Datum: x from the middle, y rearward from the drive axle; in mm.
- Closes a sweeping robot's lower body at 377 above the floor and carries an upper deck on posts.
- Outline of the body: nose at y -286, radius 340 for 20 degrees each side, then 228 to the flanks, 131 of straight, rear corners of 185, and a flat rear at y 261.
- Frame threads M4: (±212, -125), (±212, 85), (±198, -46).
- Skin threads M4, which scatter by some tenths: (±68, -268), (±192, -205), (±255, -64), (±256, -17), (±227, 178), (±150, 240).
- Posts, M6 from below: (±210, 130), (57, -112). A cable tube with a 20 spigot: (-212, -62).
- A lidar hangs below at (0, -205). Its 70 head looks out above; M3 threads on a 64 square.
- Door pin, 5, pressed in at (102, 250).
- Load: up to 600 N at a post.
- Hands reach the edge. 200 a year.

This is a flat closing plate that also ties frame, skins and posts together, so one laser-cut blank can hold every position to the same datum. Steel, 3 mm thick, spreads the post loads into the frame below and gives the pressed door pin a firm seat. A formed plastic lid would creep under the posts.

The outline follows the body exactly, so lid and skins end flush. Holes for the skins' screws are 5 mm instead of the usual 4.5 for M4, which takes up the scatter of their threads. The post holes are 6.6 mm. The cable tube gets 20.3 mm and the lidar's head 71 mm.

Four of the frame's screws and the lidar's are countersunk; the frame's other two have 5 mm holes as well. The door pin's hole is reamed 0.02 mm under size for the press fit. The edges are broken on a mill, as the plate is too large to tumble, and it is then powder-coated, with the door pin's hole plugged, as the coat is thicker than the press fit allows.

The model, in build123d:

```python
"""Lid."""

from math import cos, radians, sin, tan
from build123d import *

WALL = 3
LID_Z = 377
LID_T = 3
NOSE_Y, NOSE_R, NOSE_TURN, CHEEK_R = -286, 340, 20, 228
SIDE_HEADING, SIDE_L = 88.5, 131        # the flat sides open rearward, by 1.5 degrees each
TAIL_R, TAIL_TURN = 185, 81.5
LIDAR_Y = -205
LIDAR_D = 70
LIDAR_SCREWS = 32
BLOCK_HOLE = 8
RIM_HEADINGS, SEAM_SCREW_Y, RIM_HOLE = ((12, 45, 86.5), (125, 158)), -17, 5
FLANGE_SCREW = (198, -46)
DOWEL_PRESS = 0.02
DOOR_PIVOT = (102, 250)
DOOR_PIN = 5
POSTS = [(210, 130), (-210, 130), (57, -112)]
CABLE_POST = (-212, -62)
CABLE_POST_D = (22, 20, 18)
X = Vector(1, 0, 0)
Z = Vector(0, 0, 1)
UP = (Align.CENTER, Align.CENTER, Align.MIN)
DOWN = (Align.CENTER, Align.CENTER, Align.MAX)
CUT = Mode.SUBTRACT
SIDES = (1, -1)
CLEAR = {3: 3.4, 4: 4.5, 5: 5.5, 6: 6.6}     # ISO 273 medium


def chain(start, heading, moves):
    """Arcs (centre, radius, first heading, last heading) of a path of straights (a length) and left turns (radius, angle)."""
    here, arcs = Vector(start), []
    for move in moves:
        if isinstance(move, tuple):
            radius, angle = move
            arcs.append((here - outward(heading) * radius, radius, heading, heading + angle))
            heading += angle
            here = arcs[-1][0] + outward(heading) * radius
        else:
            here += outward(heading + 90) * move
    return arcs


def outward(heading):
    return Vector(sin(radians(heading)), -cos(radians(heading)))


def on_arc(arc, heading, inset=0):
    return arc[0] + outward(heading) * (arc[1] - inset)


def plan(arcs, inset=0, z=0):
    """The face inside a left half of arcs and its mirror image; straights close the gaps."""
    spans = [[on_arc(a, h, inset) + Z * z for h in (a[2], (a[2] + a[3]) / 2, a[3])] for a in arcs]
    other = [[Vector(-p.X, p.Y, p.Z) for p in s[::-1]] for s in spans[::-1]]
    spans = [[other[-1][0], spans[0][0], spans[0][2]], *spans[1:], *other[:-1]]
    edges = []
    for span, following in zip(spans, spans[1:] + spans[:1]):
        edges.append(Edge.make_three_point_arc(*span))
        if (following[0] - span[2]).length > 1e-4:
            edges.append(Edge.make_line(span[2], following[0]))
    return Face(Wire(edges))


def frame_at(at, way, x_dir=None):
    return Location(Plane(origin=at, z_dir=way, x_dir=x_dir))


def pegs(places, d, z0, z1, mode=Mode.ADD):
    """Cylinders along the z of each place."""
    with Locations(*places):
        with Locations((0, 0, min(z0, z1))):
            Cylinder(d / 2, abs(z1 - z0), align=UP, mode=mode)


def bores(places, d, z0, z1):
    pegs(places, d, z0, z1, CUT)


def countersinks(places, d):
    """Clearance holes with the seat of an ISO 10642 head, from z = 0 of each place downward."""
    bores(places, CLEAR[d], -10, 0)
    with Locations(*places):
        Cone(0, 1.12 * d, 1.12 * d, align=DOWN, mode=CUT)


def oblong(halves, z=0):
    return [Pos(a * halves[0], b * halves[1], z) for a in SIDES for b in SIDES]


def square(half, z=0):
    return oblong((half, half), z)


def each(frames, places):
    return [f * p for f in frames for p in places]


def mirrored(points):
    return [(s * p[0], *p[1:]) for s in SIDES for p in points]


def level(points, z, way=Z):
    return [frame_at((x, y, z), way, X) for x, y in points]


BODY = chain((0, NOSE_Y), 0, [(NOSE_R, NOSE_TURN), (CHEEK_R, SIDE_HEADING - NOSE_TURN), SIDE_L, (TAIL_R, TAIL_TURN)])
SIDE_START = on_arc(BODY[1], SIDE_HEADING)


def side_x(y, inset=0):
    return SIDE_START.X + (y - SIDE_START.Y) / tan(radians(SIDE_HEADING)) - inset / sin(radians(SIDE_HEADING))


def on_side(s, y, z, inset=0):
    """A place on the flat of the left (1) or right (-1) side: z points out, y up."""
    out = outward(SIDE_HEADING)
    out = Vector(s * out.X, out.Y)
    return frame_at(Vector(s * side_x(y), y, z) - out * inset, out, Z.cross(out))


def on_body(s, heading, z, inset=0):
    """A place on the rounds of the lower body: z points out, y up."""
    arc = next(a for a in BODY if a[2] <= heading <= a[3])
    at, out = on_arc(arc, heading, inset), outward(heading)
    out = Vector(s * out.X, out.Y)
    return frame_at((s * at.X, at.Y, z), out, Z.cross(out))


FRONT_BLOCKS = [on_body(s, h, LID_Z, WALL) * Rot(-90, 0, 0) for s in SIDES for h in RIM_HEADINGS[0]]
REAR_BLOCKS = [at * Rot(-90, 0, 0) for s in SIDES for at in (on_side(s, SEAM_SCREW_Y, LID_Z, WALL), *[on_body(s, h, LID_Z, WALL) for h in RIM_HEADINGS[1]])]
RIM_SCREWS = each(FRONT_BLOCKS + REAR_BLOCKS, [Pos(0, BLOCK_HOLE, LID_T)])
LID_SCREWS = level(mirrored([(212, y) for y in (-125, 85)]), LID_Z + LID_T)
FLANGE_SCREWS = level(mirrored([FLANGE_SCREW]), LID_Z + LID_T)
LIDAR = Pos(0, LIDAR_Y, LID_Z)
LIDAR_HOLES = each([LIDAR], square(LIDAR_SCREWS, LID_T))

with BuildPart() as lid:
    extrude(plan(BODY, 0, LID_Z), LID_T, dir=Z)
    countersinks(LID_SCREWS, 4)
    bores(RIM_SCREWS + FLANGE_SCREWS, RIM_HOLE, -LID_T, 0)      # wide, to take up the scatter of the threads
    countersinks(LIDAR_HOLES, 3)
    bores([LIDAR], LIDAR_D + 1, 0, LID_T)
    bores(POSTS, CLEAR[6], LID_Z, LID_Z + LID_T)
    bores([CABLE_POST], CABLE_POST_D[1] + 0.3, LID_Z, LID_Z + LID_T)
    bores([DOOR_PIVOT], DOOR_PIN - DOWEL_PRESS, LID_Z, LID_Z + LID_T)

result = lid.part
```
